A sheet guard stands between the controls and the near drive tyre, and it needs a support from the axle.

Heights are from the wheel's axis, depths outward from the axle collar's face. The fixed axle end, 120 in diameter, passes through. The collar has eight M12 threads on a 164 circle, the first at 22.5°. The brake's backplate uses the same bolts and must sit at depth 12. The tyre's inner side is at depth 55. The guard is a 3 mm sheet in the plane of the collar's face. Its lower edge is 315 up and its top 800 up.

Loads: the guard's 12 kg, a man leaning on its top with 500 N sideways, and a skidding wheel's brake torque of 3.1 kNm through the bolts. Mud and rain. Two a year.

The brake's position fixes the space at the collar: 12 mm, filled solid so that the bolts clamp brake, stay and collar together. One flat plate of 12 mm S355 does that and carries on upward as the post, with no bend or joint. It stays 43 mm clear of the tyre.

It is cut by laser, holes included: 120.6 for the axle end and eight of 13.5. The outline tapers from a radius of 105 round the bolts to 45 at the top, 545 above the axis. That gives the guard 230 mm of height to be welded along.

The leaning man decides the width. Just above the bolts the plate is 186 wide, and 500 N x 695 mm gives about 78 MPa. Brake torque puts 4.7 kN on each bolt, some 33 MPa of bearing pressure on the plate.

The part in CadQuery (millimetres):

```python
"""Guard stay."""

import math
import cadquery as cq


def sin(a):
    return math.sin(math.radians(a))


def cos(a):
    return math.cos(math.radians(a))


def polar(r, a):
    return r * cos(a), r * sin(a)


def ring_of(count, r, first=0):
    return [polar(r, first + k * 360 / count) for k in range(count)]


CLEAR = {5: 5.5, 6: 6.6, 8: 9, 10: 11, 12: 13.5, 16: 17.5, 20: 22}
COLLAR_SEAT_D = 120
TOWER_T = 12
COLLAR_BOLTS = ring_of(8, 82, 22.5)


def hull(r1, r2, length):
    """The outline of a belt round two circles, r1 at the origin and r2 at length along y."""
    tilt = math.degrees(math.asin((r1 - r2) / length))
    x1, y1 = polar(r1, tilt)
    x2, y2 = polar(r2, tilt)
    return (
        cq.Workplane("XY")
        .moveTo(x1, y1)
        .lineTo(x2, length + y2)
        .threePointArc((0, length + r2), (-x2, length + y2))
        .lineTo(-x1, y1)
        .threePointArc((0, -r1), (x1, y1))
        .close()
    )


result = (
    hull(105, 45, 500)
    .extrude(TOWER_T / 2, both=True)
    .faces(">Z")
    .workplane(origin=(0, 0, 0))
    .hole(COLLAR_SEAT_D + 0.6)
    .pushPoints(COLLAR_BOLTS)
    .hole(CLEAR[12])
)
```
